Design the rim that joins a model-car tyre to a servo horn on a small floor robot.

- The horn is a flat nylon disc of 47 mm. A 10 mm pilot stands 2 mm out of its middle.
- The screw that holds the horn on the servo sits in that pilot. Its head is 5.6 mm across, and it must be reachable from the wheel's outer side with the wheel complete.
- The tyre is rubber, 25 mm wide, with a free bore of 48.8 mm and side walls 2.4 mm thick. It should sit stretched and not creep sideways.
- The tyre's inner side lies in the plane of the horn's face.
- Torque: 0.47 N m at stall. Load on the tyre: 10 N.
- Indoor use; two a year.

Two rims a year don't pay for a mould, so I print them in PETG with the horn's face down. That face comes out flat, and it is the one that gets glued. Over the 47 mm disc the stall torque makes a shear of only about 0.02 MPa, which hot glue holds.

The rim is a cup: a 2.4 mm web on the horn and a 1.6 mm barrel of 50 mm, so that the tyre's 48.8 mm bore is stretched by 1.2 mm. Two ridges, 0.8 mm high, stand just inside the tyre's side walls and keep them from creeping inward.

A 10.5 mm bore centres the rim on the horn's pilot, with a small lead-in. It runs right through, so a screwdriver reaches the horn's screw from outside. Five ribs, 1.6 mm thick and 19 mm high, tie the hub to the barrel and carry the tyre's load to the web. The walls rise straight from the bed and the ridges are sloped, so the print needs no support.

The model, in CadQuery:

```python
"""Rear rim."""

import cadquery as cq

LEAD_IN = 0.5
HORN_PILOT = 10
REAR_W = 25
REAR_RIM_D = 50
TYRE_WALL = 2.4
RIM_WALL, RIM_WEB, RIM_RIDGE, RIM_PLAY, SPOKE_H = 1.6, 2.4, 0.8, 0.25, 19
RIM_WINDOWS = 5
HUB_D = 11.5


def rim_cup(d, width):
    """A rim's web on z = 0 and its barrel, with two ridges between the tyre's beads."""
    r = d / 2
    return (
        cq.Workplane("XZ")
        .polyline([
            (0, 0), (r - 0.4, 0), (r, 0.4), (r, TYRE_WALL), (r + RIM_RIDGE, TYRE_WALL + 1), (r + RIM_RIDGE, TYRE_WALL + 2), (r, TYRE_WALL + 3),
            (r, width - TYRE_WALL - 3), (r + RIM_RIDGE, width - TYRE_WALL - 2), (r + RIM_RIDGE, width - TYRE_WALL - 1), (r, width - TYRE_WALL),
            (r, width - 0.4), (r - 0.4, width), (r - RIM_WALL, width), (r - RIM_WALL, RIM_WEB + 1), (r - RIM_WALL - 1, RIM_WEB), (0, RIM_WEB),
        ])
        .close()
        .revolve(360, (0, 0), (0, 1))
    )


# hub and spokes
hub = cq.Workplane("XY").circle(HUB_D / 2 + RIM_WALL).extrude(SPOKE_H)
spokes = (
    cq.Workplane("XY")
    .polarArray(REAR_RIM_D / 4 + 2, 0, 360, RIM_WINDOWS)
    .rect(REAR_RIM_D / 2 - 5.5, RIM_WALL)
    .extrude(SPOKE_H)
)

bore = cq.Workplane("XY").circle(HORN_PILOT / 2 + RIM_PLAY).extrude(REAR_W)
lead_in = cq.Workplane(obj=cq.Solid.makeCone(HORN_PILOT / 2 + RIM_PLAY + LEAD_IN, HORN_PILOT / 2 + RIM_PLAY, LEAD_IN))

rim = rim_cup(REAR_RIM_D, REAR_W).union(hub).union(spokes).cut(bore).cut(lead_in)

result = rim
```
